- Insulates the 200 V solder joints on a motor's ring-shaped connection board and keeps loose leads away from the turning shaft.
- Datum: the board's rear face, on the motor's axis, z rearward.
- Board: 52 mm outside, 28 mm bore, 1.6 thick, with two 1.1 mm holes at (0, ±24.4). Wire tails stand 0.5 mm high, 22.5 mm from the axis.
- Three leads are soldered after the cap is on, 19.6 mm from the axis at 15, 45 and 60 degrees.
- An earth lug reaches over the board's edge at z = 2.4.
- The rear bracket's face is at z = 7.4.
- A 26 mm bearing must pass through the middle at assembly.
- Outside diameter up to 52 mm.
- One bake at 150 C, then warm air inside the motor. 20,000 a year.

The cap goes through the 150 C bake with the stator, so it is moulded in PPS-GF40, which stays stiff at that heat.

Its roof is 0.8 mm thick and stands 1.0 mm above the board, which clears the wire tails by 0.5 mm. The top is then at 1.8 mm, 0.6 mm below the earth lug. A rim 1.2 mm wide closes the outside at 50 mm.

At the centre a 0.8 mm collar rises to 7.1 mm, only 0.3 mm short of the bracket, so a lead cannot slip over it to the shaft. Its bore is 27.8 mm at the board and opens to 28 mm, which passes the 26 mm bearing and gives the mould its draft.

Three 4 mm holes leave room to solder the leads. Two pegs, 1 mm across and 1.5 long, locate the cap, and glue holds it.

CAD program (FreeCAD, mm):

```python
"""Board cap. Covers the live joints of the connection board; its collar keeps the leads off the rotor."""

from math import cos, radians, sin
import FreeCAD as App
import Part
from FreeCAD import Vector

BAND_Z = 86.5
STACK_Z = 16.5
STACK_L = 54
STACK_END = STACK_Z + STACK_L
PEG_D = 1
PEG_L = 1.5
BACK_H = 7
BOARD_T = 1.6
STAR_Z = STACK_END + BACK_H
STAR_ID = 28
PHASE_R = 19.6
PHASES = {"U": (-2, 45), "V": (0, 15), "W": (2, 60)}  # the first coil of each phase, and the angle of its pad from +x
CAP_D, CAP_T, CAP_ROOM, CAP_RIM, CAP_H = 50, 0.8, 1, 1.2, BAND_Z - 0.3 - STAR_Z - BOARD_T


def polar(r, angle):
    return r * cos(radians(angle)), r * sin(radians(angle))


PHASE_PADS = [polar(PHASE_R, angle) for _, angle in PHASES.values()]
CAP_PEGS = [(0, side * (CAP_D - CAP_RIM) / 2) for side in (-1, 1)]


def half_section(*points):
    """The section of a round piece, from (diameter, z) corners."""
    corners = [Vector(d / 2, 0, z) for d, z in points]
    return Part.Face(Part.makePolygon(corners + corners[:1]))


top, collar, rim = CAP_ROOM + CAP_T, STAR_ID + 2 * CAP_T, CAP_D - 2 * CAP_RIM
section = half_section((STAR_ID - 0.2, 0), (collar, 0), (collar, CAP_ROOM), (rim, CAP_ROOM), (rim, 0), (CAP_D, 0), (CAP_D, top),
                       (collar + 0.2, top), (collar, CAP_H), (STAR_ID, CAP_H))
cap = section.revolve(Vector(0, 0, 0), Vector(0, 0, 1), 360)
cap = cap.cut([Part.makeCylinder(2, CAP_H, Vector(x, y, 0)) for x, y in PHASE_PADS])
cap = cap.fuse([Part.makeCylinder(PEG_D / 2, PEG_L, Vector(x, y, -PEG_L)) for x, y in CAP_PEGS]).removeSplitter()

result = cap
Part.show(result)
```
